- A holder on which an operator parks a hand-held terminal, and from which he takes it with one hand.
- Datum: midway between the two fixing screws, on the front face.
- Behind it: a flat bar, 50.8 mm high, with M4 threads 16 mm left and right of the datum.
- Terminal: 0.3 kg with its cord, with a flat back. A 30 mm magnet sits flush in the back at the datum.
- The terminal is 64 mm wide below and 84 mm above. Sloping shoulders join the two widths, from 20 to 32 mm above the datum, and may carry its weight.
- The machine is rolled over floor joints with the terminal parked.
- Yearly quantity: 60.

Steel suits this part because the terminal's magnet must hold to it. A magnet alone could slide down when the machine is rolled, so two 5 mm pegs carry the weight under the shoulders.

The pegs sit 39 mm either side of the middle and 24.4 mm up, just touching the slopes. Since the shoulders slope at about 50 degrees, the terminal also centres itself as it drops in. The peg holes are reamed for a press fit, and 4.76 mm of thickness keeps the pegs square.

Two M4 screws are sunk flush, so the terminal's back and its magnet lie flat on the plate. The outline, 92 x 64 mm with 5 mm corners, leaves 7 mm of metal beside each peg's centre. It is laser-cut, countersunk and powder-coated.

The part in CadQuery (millimetres):

```python
"""Pendant plate. Its back lies at z = 0 and y points up; the brief's datum is on the front face, at z = SHEET."""

import cadquery as cq

SHEET = 4.76
PENDANT_SCREW = 16
PENDANT_PLATE, PENDANT_PEGS = (92, 64, 5), [(-39, 24.4), (39, 24.4)]  # the terminal's shoulders rest on the pegs
CLEAR = {3: 3.4, 4: 4.5, 5: 5.5, 6: 6.6, 8: 9, 10: 11}
SINK = 2.24


def sink(body, size, points):
    """Countersunk clearance holes for ISO 10642."""
    return (
        body.faces(">Z")
        .workplane(origin=(0, 0, 0))
        .pushPoints(points)
        .cskHole(CLEAR[size], SINK * size, 90)
    )


width, height, corner = PENDANT_PLATE

plate = (
    cq.Workplane("XY")
    .box(width, height, SHEET, centered=(True, True, False))
    .edges("|Z")
    .fillet(corner)
    .faces(">Z")
    .workplane(origin=(0, 0, 0))
    .pushPoints(PENDANT_PEGS)
    .hole(5)
)

result = sink(plate, 4, [(-PENDANT_SCREW, 0), (PENDANT_SCREW, 0)])
```
